The foot-shift mechanism on the outside of a motorcycle gearbox needs a housing that closes it in. From the mounting face, a rocking carrier 84 mm across reaches 13.7 mm out, and its 49.9 mm boss carries on to 20.5 mm, where a turning dust shield is screwed on; the shield's rim is 106 mm across inside. Six M5 cap screws on a 47 mm radius, evenly spaced, go through into the plate and the gearbox's lid behind, and their heads must not touch the shield. The carrier runs on its own shaft, so it puts no working load here. Road dirt and rain reach the outside. We build 400 a year.

This is a light ring with a roof, and everything inside it is round. It is turned from 6061-T6 aluminium and then drilled, so it needs no mould.

The inside is 84.8 mm across and 14 mm deep, which clears the carrier by 0.4 mm all round and 0.3 mm at its face. The roof's 50.7 mm hole leaves 0.4 mm round the boss. A gap of only 0.1 mm would keep out more dirt, but it could touch: only the screws place the cover, and their 5.5 mm holes let it sit 0.25 mm off centre, 0.15 mm more than such a gap. The wider hole still leaves 0.15 mm at worst, and the shield covers it. The outside, 105 mm, passes under the shield's rim with 0.5 mm a side, and the 20 mm height stops 0.5 mm short of the shield.

The six 5.5 mm holes stand in the wall, with 9 mm counterbores 5.2 mm deep. They sink the 5 mm screw heads 0.2 mm below the face.

The model, in OpenSCAD:

```openscad
// Ratchet cover.

$fn = 96;

PLATE_R = 53;
COVER_T = 20;
COVER_R = PLATE_R - 0.5;
COVER_CHAMFER = 0.5;

BORE_R = 50.7 / 2;  // clears the boss even with the cover off centre
RECESS_R = 84.8 / 2;
RECESS_DEPTH = 14;
BORE_CHAMFER = 0.3;

SCREW_D = 5.5;
SCREW_HEAD_D = 9;
SCREW_HEAD_DEPTH = 5.2;

eps = 0.01;

function polar(r, angle) = [r * cos(angle), r * sin(angle)];

RING_SCREWS = [for (k = [0:5]) polar(47, 58 - 60 * k)];  // the first four reach the lid

// the stepped bore, its open edges chamfered
module cover_body() {
    rotate_extrude($fn = 360)
        polygon([
            [BORE_R + BORE_CHAMFER, RECESS_DEPTH],
            [RECESS_R, RECESS_DEPTH],
            [RECESS_R, BORE_CHAMFER],
            [RECESS_R + BORE_CHAMFER, 0],
            [COVER_R - COVER_CHAMFER, 0],
            [COVER_R, COVER_CHAMFER],
            [COVER_R, COVER_T - COVER_CHAMFER],
            [COVER_R - COVER_CHAMFER, COVER_T],
            [BORE_R + BORE_CHAMFER, COVER_T],
            [BORE_R, COVER_T - BORE_CHAMFER],
            [BORE_R, RECESS_DEPTH + BORE_CHAMFER]
        ]);
}

module screw_hole() {
    translate([0, 0, -eps])
        cylinder(d = SCREW_D, h = COVER_T + 2 * eps);
    translate([0, 0, COVER_T - SCREW_HEAD_DEPTH])
        cylinder(d = SCREW_HEAD_D, h = SCREW_HEAD_DEPTH + eps);
}

module cover() {
    difference() {
        cover_body();

        // the ring's screws
        for (p = RING_SCREWS)
            translate(p)
                screw_hole();
    }
}

cover();
```
